A seam sensor of 0.2 kg travels beside a welding torch. Please hang it from the torch bracket's foot.

Datum: the sensor's top face on its centre line, level with the rear of the foot; x forward, z up. The foot is 12 mm long from x = 0 and 46 mm wide, and its underside is at z = 4. Each of its sides has two M4 threads at x = 6, z = 12 and 26.

The sensor's top is 40 mm wide, with two M4 threads on the centre line at x = 26 and 44. Behind x = 0 is the collision mount, and at x = 54 a spatter shield crosses the front.

The sensor must keep its place through quick wrist moves, near the arc. We need 500 a year.

Threads on two opposite sides above and on a flat top below suggest a U-shaped channel, standing on the sensor and straddling the foot. I cut it from 2 mm S235, fold it twice and zinc plate it. Steel stands the spatter better than a thin aluminium sheet would.

The cheeks are 46.5 mm apart inside. That leaves 0.25 mm at each side for the scatter of the bends, and the screws draw the cheeks in against the foot. Two screws per side stop the holder from pivoting. The cheek holes are drilled after folding, so their height does not depend on the bend.

The cheeks are 32 mm high, which leaves 6 mm from the upper screws' centres to the edge. The channel is 52.5 mm long and stops short of both mount and shield. The sensor's screws lie ahead of the foot, where a key can reach them.

CAD program (CadQuery, mm):

```python
"""Sensor holder. Its origin is on the sensor's top at the holder's rear edge, 0.5 mm ahead of the brief's datum; x forward, z up."""

import cadquery as cq

CLEAR = {3: 3.4, 4: 4.5, 5: 5.5, 6: 6.6, 8: 9, 10: 11, 12: 13.5, 16: 18}

MOUNT_END = 54
BRACKET_WIDTH = 46
BRACKET_FOOT = 12
HOLDER_THREADS = [(MOUNT_END + BRACKET_FOOT / 2, y) for y in (-20, -6)]
SENSOR_SIDES = (-88, -32)
HOLDER_SPAN, HOLDER_CHEEK, HOLDER_THICK = (MOUNT_END + 0.5, 107), 32, 2
SENSOR_THREADS = [(x, 0) for x in (80, 98)]
HOLDER_PLACE = (HOLDER_SPAN[0], SENSOR_SIDES[1])  # like the places above, counted from the robot's tool flange: x forward from its face, y up from its axis; the holder straddles the bracket's foot
HOLDER_PLAY = 0.25  # at each cheek, for the scatter of its bend; the screws draw the cheeks in
HOLDER_LENGTH = HOLDER_SPAN[1] - HOLDER_SPAN[0]

inside = BRACKET_WIDTH + 2 * HOLDER_PLAY
outside = inside + 2 * HOLDER_THICK
root = 2 * HOLDER_THICK

channel = (
    cq.Workplane("XY", origin=(0, 0, HOLDER_THICK))
    .box(HOLDER_LENGTH, inside, HOLDER_CHEEK, centered=(False, True, False))
    .edges("|X and <Z")
    .fillet(HOLDER_THICK)
)
part = (
    cq.Workplane("XY")
    .box(HOLDER_LENGTH, outside, HOLDER_CHEEK, centered=(False, True, False))
    .edges("|X and <Z")
    .fillet(root)
    .cut(channel)
    .edges("|Y and >Z")
    .fillet(4)
)

# Clearance holes for the sensor's screws, through the floor
sensor_holes = (
    cq.Workplane("XY")
    .pushPoints([(x - HOLDER_PLACE[0], y) for x, y in SENSOR_THREADS])
    .circle(CLEAR[4] / 2)
    .extrude(HOLDER_THICK)
)

# Clearance holes for the bracket's screws, through both cheeks
bracket_holes = (
    cq.Workplane("XZ")
    .pushPoints([(x - HOLDER_PLACE[0], y - HOLDER_PLACE[1]) for x, y in HOLDER_THREADS])
    .circle(CLEAR[4] / 2)
    .extrude(outside / 2, both=True)
)

result = part.cut(sensor_holes).cut(bracket_holes)
```
